A robot's carton gripper needs an air chamber between its ejector and a foam pad. Datum: the chamber's centre, x lengthwise, y across.

- Foam below: 307 × 200 mm, with 28 cells, each 32 mm square, at 40 mm pitch: seven along x, four along y. It also covers the lower edges of the two end plates, which with gaskets take 10.3 mm at each end.
- End plates: screw holes for M6 at y ±91, 20 mm above and below centre.
- Above: M8 screws at (±105, ±65) carry the chamber. Their holes open into it, and thread lock seals them. Ejector, M20 × 1.5, at (−60, 0); vacuum switch, M10 × 1, at (−20, 70).
- The ejector draws 36 l/min at −0.5 bar. That vacuum must hold with a third of the cells uncovered. It can reach −0.75 bar.
- Released from −0.5 bar by 200 l/min of air within 0.5 s.
- 1,000 a year.

One section along the whole length suits an extrusion, in 6063-T6, sawn to 286 mm. It is 200 × 58 mm outside.

Each cell gets its own 0.6 mm hole through the floor. An open one leaks about 2.7 l/min at −0.5 bar, so ten leak 27 of the ejector's 36. The floor is 4 mm thick. At −0.75 bar the outside air presses carton and foam up against it, and its 166 mm span sees up to 0.075 × 166² / 8 / (4² / 6) = 97 MPa, which the alloy bears. The roof is 10 mm thick to hold the threads for ejector, switch and M8 screws.

The room, 166 × 44 mm, holds 2.1 l, and the cells 0.6 l more. Filling that from −0.5 bar takes at least 0.4 s, and the cells lag a little behind their small holes. The side walls are 17 mm thick for the end plates' M6 threads, with a hollow, 10 × 24 mm, between the threads to save weight.

The model, in build123d:

```python
"""Vacuum chamber."""

import math
from typing import NamedTuple
from build123d import *

SUB = Mode.SUBTRACT
PITCH = {3: 0.5, 4: 0.7, 5: 0.8, 6: 1, 8: 1.25, 10: 1.5, 12: 1.75, 16: 2, 20: 2.5}
STOCK = 3  # left on a cast face that is machined
DRAFT = 1.5
BORED, MILLED = 100, 0.06  # a seat too large for the boring head is milled, and this much wider
BREAK = 0.5  # chamfer at the mouths of seats and slots
LEAD_ANGLE = 30


class Cut(NamedTuple):
    """A machined feature on the face that looks along way, at level. Spots are in the two other coordinates."""
    kind: str  # face, seat (a fit), recess, drill, tap, ream, slot (for a pin), track (a groove), or behind: the back of a flange, in to d
    way: str
    level: float
    spots: list  # for a face: the circles that its outline runs round; for a track: its floor; for a slot: the centres of its two ends
    d: float = 0
    depth: float = 0
    over: float = 0  # it starts this far above the face
    pitch: float = 0  # of a fine thread
    frame: Location = Location()
    lead: float = 0  # length of a seat's lead-in for a seal


def polar(r, angle, centre=(0, 0)):
    return centre[0] + r * math.cos(math.radians(angle)), centre[1] + r * math.sin(math.radians(angle))


def oblong(a0, a1, b0, b1, r):
    """A rectangle with round corners, as the circles that an outline runs round."""
    return [(a1 - r, b0 + r, r), (a1 - r, b1 - r, r), (a0 + r, b1 - r, r), (a0 + r, b0 + r, r)]


def inset(circles, by):
    return [(a, b, r - by) for a, b, r in circles]


def corners(a, b):
    return [(a, b), (-a, b), (-a, -b), (a, -b)]


SPACERS = corners(105, 65)
CHAMBER_L, CHAMBER_W, CHAMBER_H, CHAMBER_ROOF, CHAMBER_WALL = 286, 200, 58, 10, 4
END_SCREWS = corners(91, 20)
SUCTION = [(x, y) for x in range(-120, 121, 40) for y in range(-60, 61, 40)]
THROTTLE = 0.6
EJECTOR, VACUUM_SWITCH = (-60, 0), (-20, 70)


def point(way, level, a, b):
    return Vector({"X": (level, a, b), "Y": (a, level, b), "Z": (a, b, level)}[way[1]])


def sign(way):
    return 1 if way[0] == "+" else -1


def on(way, level, spot=(0, 0), turn=0):
    """The place on a face whose Z looks along way."""
    return Plane(point(way, level, *spot), point(way, 0, *polar(1, turn)), point(way, sign(way), 0, 0)).location


def arcs(circles):
    """Start, middle and end of each arc of a line that runs anticlockwise round circles; a negative radius is a hollow."""
    normals = [math.degrees(math.atan2(q[1] - p[1], q[0] - p[0]) - math.acos((p[2] - q[2]) / math.dist(p[:2], q[:2]))) for p, q in zip(circles, circles[1:] + circles[:1])]
    out = []
    for (a, b, r), came, goes in zip(circles, normals[-1:] + normals, normals):
        turn = (goes - came) % 360 - 360 * (r < 0)
        out.append([polar(r, came + turn * f, (a, b)) for f in (0, 0.5, 1)])
    return out


def outline(circles, way="+Z", level=0):
    if len(circles) == 1:
        return Face(Wire.make_circle(circles[0][2], Plane(on(way, level, circles[0][:2]))))
    bends = [[point(way, level, *p) for p in arc] for arc in arcs(circles)]
    return Face(Wire([e for p, q in zip(bends, bends[1:] + bends[:1]) for e in (Edge.make_three_point_arc(*p), Edge.make_line(p[2], q[0]))]))


def pad(circles, way, level, height, edge=0, draft=DRAFT):
    """An outline raised along way with draft, its far edge rounded."""
    top = level + sign(way) * height
    solid = Solid.make_loft([outline(circles, way, level).outer_wire(), outline(inset(circles, height * math.tan(math.radians(draft))), way, top).outer_wire()], True)
    if not edge:
        return solid
    return solid.fillet(edge, solid.faces().sort_by(Axis((0, 0, 0), point(way, sign(way), 0, 0)))[-1].edges())


def prism(circles, way, level, height, mode=Mode.ADD):
    extrude(outline(circles, way, level), height, point(way, sign(way), 0, 0), mode=mode)


def spun(points, at=Location()):
    """A solid of revolution from (r, z) or (r, z, radius of that corner)."""
    face = Face(Wire.make_polygon([(p[0], 0, p[1]) for p in points]))
    for r, z, blend in (p for p in points if len(p) == 3):
        face = face.fillet_2d(blend, [face.vertices().sort_by_distance((r, 0, z))[0]])
    return Solid.revolve(face, 360, Axis.Z).moved(at)


def tap_drill(cut):
    """Diameter and depth of the hole under a thread."""
    pitch = cut.pitch or PITCH[cut.d]
    return round(cut.d - pitch + 0.01, 1), cut.depth + 2 * pitch


def as_cut(cut):
    return round(cut.d + MILLED * (cut.kind == "seat" and cut.d > BORED), 3)


def flare(lead):
    """How much a lead-in widens its seat, a side."""
    return round(lead * math.tan(math.radians(LEAD_ANGLE)), 3)


def slot_outline(ends, r):
    return [(*end, r) for end in ends]


def machine(cuts):
    """Takes faces, seats and holes out of the part being built."""
    for cut in cuts:
        r = as_cut(cut) / 2
        if cut.kind == "face":
            tool = Solid.extrude(outline(cut.spots, cut.way, cut.level), point(cut.way, sign(cut.way) * (cut.over or 2 * STOCK), 0, 0))
            add(tool.moved(cut.frame), mode=SUB)
            continue
        if cut.kind == "track":
            extrude(on(cut.way, cut.level) * cut.spots[0], cut.over, point(cut.way, sign(cut.way), 0, 0), mode=SUB)
            continue
        if cut.kind == "behind":
            add(spun([(r, -cut.depth), (r + 30, -cut.depth), (r + 30, -cut.depth - 2 * STOCK), (r, -cut.depth - 2 * STOCK)], on(cut.way, cut.level)), mode=SUB)
            continue
        if cut.kind == "slot":
            for ends in cut.spots:
                prism(slot_outline(ends, r), cut.way, cut.level - sign(cut.way) * cut.depth, cut.depth, SUB)
                add(pad(slot_outline(ends, r - BREAK), cut.way, cut.level - sign(cut.way) * 2 * BREAK, 3 * BREAK, draft=-45), mode=SUB)
            continue
        wall = [(r, cut.over), (r, -cut.depth)]
        if cut.kind == "seat":
            wall = [(r + (flare(cut.lead) or BREAK), 0), (r, -(cut.lead or BREAK)), (r, -cut.depth)]
        if cut.kind == "tap":
            core, deep = tap_drill(cut)
            wall += [(core / 2, -cut.depth), (core / 2, -deep)]
        tool = spun([(0, wall[0][1]), *wall, (0, wall[-1][1])])
        add([tool.moved(cut.frame * on(cut.way, cut.level, spot)) for spot in cut.spots], mode=SUB)


CHAMBER = oblong(-CHAMBER_W / 2, CHAMBER_W / 2, -CHAMBER_H / 2, CHAMBER_H / 2, 4)
CHAMBER_ROOM = oblong(-83, 83, CHAMBER_WALL - CHAMBER_H / 2, CHAMBER_H / 2 - CHAMBER_ROOF, 5)
CHAMBER_FLUTES = [oblong(y - 5, y + 5, -12, 12, 4) for y in (-91.5, 91.5)]
CHAMBER_HOLES = [Cut("drill", "-Z", -CHAMBER_H / 2, SUCTION, THROTTLE, CHAMBER_WALL), Cut("tap", "+Z", CHAMBER_H / 2, SPACERS, 8, CHAMBER_ROOF + 3),
                 Cut("tap", "+Z", CHAMBER_H / 2, [EJECTOR], 20, CHAMBER_ROOF + 4, pitch=1.5), Cut("tap", "+Z", CHAMBER_H / 2, [VACUUM_SWITCH], 10, CHAMBER_ROOF + 3, pitch=1),
                 *[Cut("tap", way, sign(way) * CHAMBER_L / 2, END_SCREWS, 6, 14) for way in ("+X", "-X")]]

with BuildPart() as part:
    prism(CHAMBER, "+X", -CHAMBER_L / 2, CHAMBER_L)
    for room in (CHAMBER_ROOM, *CHAMBER_FLUTES):
        prism(room, "+X", -CHAMBER_L / 2, CHAMBER_L, SUB)
    machine(CHAMBER_HOLES)

result = part.part
```
